In a tape drive, this fixed frame guides a carrier that takes the cartridge in and then down. Sizes in mm: x from the drive's middle, y from its front, z from its underside.

- Deck: z 8; M2 screws (−36/12,18/75).
- Passing through the floor: 40 mm rotor (−14,56; its 43 mm chuck is on before the frame is lowered over it), 7 mm pad (−12,16), sensors 10x12 (−58,17.5) and 18x12 (26,17.5).
- Carrier: 108.0 wide outside, centred on x −12; 3 mm pins at z 20.5, left y 25/80, right y 25/51. It moves 18 rearward, then 4.8 down. A catch 11 wide hangs under it at x 20.3; once in and down, this lies from y 80.5 rearward and reaches z 8.15, so keep the floor clear of it.
- The pin at right y 51 runs in a plastic slider, 8 long, z 12.7 to 23.5, with a gate stub at its front that needs 0.8 of room.
- Shuttle: 111.0 wide inside, slides outside the frame on 3 mm pins at z 28, left y 44/81, right y 47. Its ramps, 4.8 down over 6.5, push the carrier's pins.
- Cartridge's right side x 40.7: hold its door at y 81, z 20 to 25; leave the side behind that open.
- Motor's rated force 41 N; 20,000 a year.

Two guided walls and a floor suggest one folded sheet: galvanised steel, 0.91 mm, from a progressive die and then tumbled. The walls stand 108.62 mm apart inside, which leaves 0.3 mm a side to the carrier and the same to the shuttle.

L-shaped tracks, 3.2 mm wide for 3 mm pins, fix the order of the moves: 18 mm in, then 4.8 mm down. The shuttle's ramps turn the motor's 41 N into as much as 41 x 6.5 / 4.8 = 56 N down on the tracks. Even if one pin took it all, on the line where it meets a straight edge, steel of about 800 MPa hardness would yield only until the pin sat on a strip 56 / (0.91 x 800) = 0.08 mm wide, a dent of 0.08² / (8 x 1.5) = 0.0005 mm.

The left wall runs on to y 103, since its rear pin travels to y 98. The right wall stops at y 78.5, where the cartridge's door must be free. Its end is folded inward as a chamfered finger that reaches about 1.1 mm into the cartridge's side and holds the door while the shell moves on.

The slider gets a window with relief for its gate. The shuttle's pins are riveted into countersinks, flush inside.

The model, in CadQuery:

```python
"""Loader frame. Its greased L-shaped tracks take the carrier in, then down; a finger opens the cartridge's door."""

import cadquery as cq

SIDES = (-1, 1)
SHEET = 0.91


def pair(x, y, dx=0, dy=0):
    return [(x + s * dx, y + s * dy) for s in SIDES]


SLOT_X = -12
DECK = 8
PROTECT, READER, SENSOR_L, SENSOR_W = (-58, 17.5), (26, 17.5), 12, (10, 18)  # write-protect sensor and cartridge memory reader
CARRIER_W = 106.2
PLAY = 0.3
FRAME_W = CARRIER_W + 2 * (SHEET + PLAY)
REACH = 18
DROP = 4.8
CARTRIDGE_H, PAD_Z, PAD_D, PADS = 21.5, 11, 7, [(SLOT_X, 16), *pair(SLOT_X, 95, dx=42)]
TENON_D, RIVET_D, TRACK_W = 2, 2.9, 3.2
CARRIER_PINS, CARRIER_PIN_Z = {-1: (25, 80), 1: (25, 51)}, 20.5
FRAME_PINS, FRAME_PIN_Z = {-1: (44, 81), 1: (47,)}, 28
FRAME_SCREWS = [(SLOT_X + s * 24, y) for s in SIDES for y in (18, 75)]
SLIDER_L = 8
SLIDER_Z = (CARRIER_PIN_Z - DROP - 3, CARRIER_PIN_Z + 3)
GATE_ROOM = 0.8
CATCH_AT = (20.3, 62.5)
CATCH_W = 10
TAPE_Z = PAD_Z + CARTRIDGE_H / 2
SUPPLY_REEL = (-14, 56)
ROTOR_D = 40


def block(x, y, z):
    """A box between two values on each axis."""
    size = [b - a for a, b in (x, y, z)]
    return cq.Workplane("XY", origin=(x[0], y[0], z[0])).box(*size, centered=False)


def span(middle, size):
    return middle - size / 2, middle + size / 2


def rounds(points, d, z0, z1):
    """Bosses or holes from z0 to z1, d across."""
    return cq.Workplane("XY", origin=(0, 0, z0)).pushPoints(points).circle(d / 2).extrude(z1 - z0)


def track(x, y):
    """An L-shaped track through the wall at x, from the carrier pin's place at y."""
    r = TRACK_W / 2
    return (
        cq.Workplane("YZ", origin=(x, y, CARRIER_PIN_Z))
        .moveTo(0, r)
        .lineTo(REACH, r)
        .tangentArcPoint((r, -r))
        .lineTo(REACH + r, -DROP)
        .tangentArcPoint((-2 * r, 0))
        .lineTo(REACH - r, -r)
        .lineTo(0, -r)
        .tangentArcPoint((0, 2 * r))
        .close()
        .extrude(SHEET, both=True)
    )


def wall_x(side, width):
    return SLOT_X + side * (width + SHEET) / 2


z, top, start, end = DECK + SHEET / 2, FRAME_PIN_Z + 4, 8, 78.5
left, right = (wall_x(s, FRAME_W) for s in SIDES)
slider = CARRIER_PINS[1][1]

# floor and side walls, bent from one sheet
outside = block((left - SHEET / 2, right + SHEET / 2), (start, end), (DECK, top))
inside = block((left + SHEET / 2, right - SHEET / 2), (start, end), (DECK + SHEET, top))
frame = outside.edges("|Y and <Z").fillet(2 * SHEET).cut(inside.edges("|Y and <Z").fillet(SHEET))
frame = frame.union(block(span(left, SHEET), (end, CARRIER_PINS[-1][1] + REACH + 5), (DECK + 3.5, top)))
frame = frame.union(block((left + 4, CATCH_AT[0] - CATCH_W / 2 - 1.5), (end, end + 5.5), span(z, SHEET)))

# finger that opens the cartridge's door
finger_y = span(end + 2.5, SHEET)
finger = (
    cq.Workplane("XY", origin=(0, 0, TAPE_Z + 1 - 3))
    .moveTo(right + SHEET / 2, end)
    .lineTo(right + SHEET / 2, finger_y[1] - 2 * SHEET)
    .tangentArcPoint((-2 * SHEET, 2 * SHEET))
    .lineTo(right - 3.2, finger_y[1])
    .lineTo(right - 3.2, finger_y[0])
    .lineTo(right - 1.5 * SHEET, finger_y[0])
    .tangentArcPoint((SHEET, -SHEET))
    .lineTo(right - SHEET / 2, end)
    .close()
    .extrude(6)
    .edges("|Y and <X")
    .chamfer(1)
)
frame = frame.union(finger)

# openings in the floor
frame = frame.cut(rounds([SUPPLY_REEL], ROTOR_D + 6, 0, top))
frame = frame.cut(rounds(FRAME_SCREWS, 2.4, 0, top))
frame = frame.cut(rounds(PADS[:1], PAD_D + 2, 0, top))
for (x, y), width in zip((PROTECT, READER), SENSOR_W):
    window = block(span(x, width + 1), span(y, SENSOR_L + 1), (DECK, DECK + SHEET))
    frame = frame.cut(window.edges("|Z").fillet(0.6))

# tracks in the walls
for s in SIDES:
    for y in CARRIER_PINS[s]:
        frame = frame.cut(track(wall_x(s, FRAME_W), y))
window = block(
    span(right, 2 * SHEET),
    (slider - SLIDER_L / 2 - 0.3, slider + REACH + SLIDER_L / 2),
    (SLIDER_Z[0] - 0.15, SLIDER_Z[1] + 0.15),
)
frame = frame.cut(window.edges("|X").fillet(0.5))
gate = (  # clears the vestige of the slider's gate
    cq.Workplane("YZ", origin=(right, slider, CARRIER_PIN_Z))
    .slot2D(SLIDER_L + 2 * GATE_ROOM, TRACK_W)
    .extrude(SHEET, both=True)
)
frame = frame.cut(gate)

# the pins are riveted flush into countersinks on the inside of the walls
for s in SIDES:
    wall = cq.Plane(origin=(SLOT_X + s * FRAME_W / 2, 0, FRAME_PIN_Z), xDir=(0, 1, 0), normal=(-s, 0, 0))
    frame = (
        frame.copyWorkplane(cq.Workplane(wall))
        .pushPoints([(y, 0) for y in FRAME_PINS[s]])
        .cskHole(TENON_D, RIVET_D, 90)
    )

result = frame
```
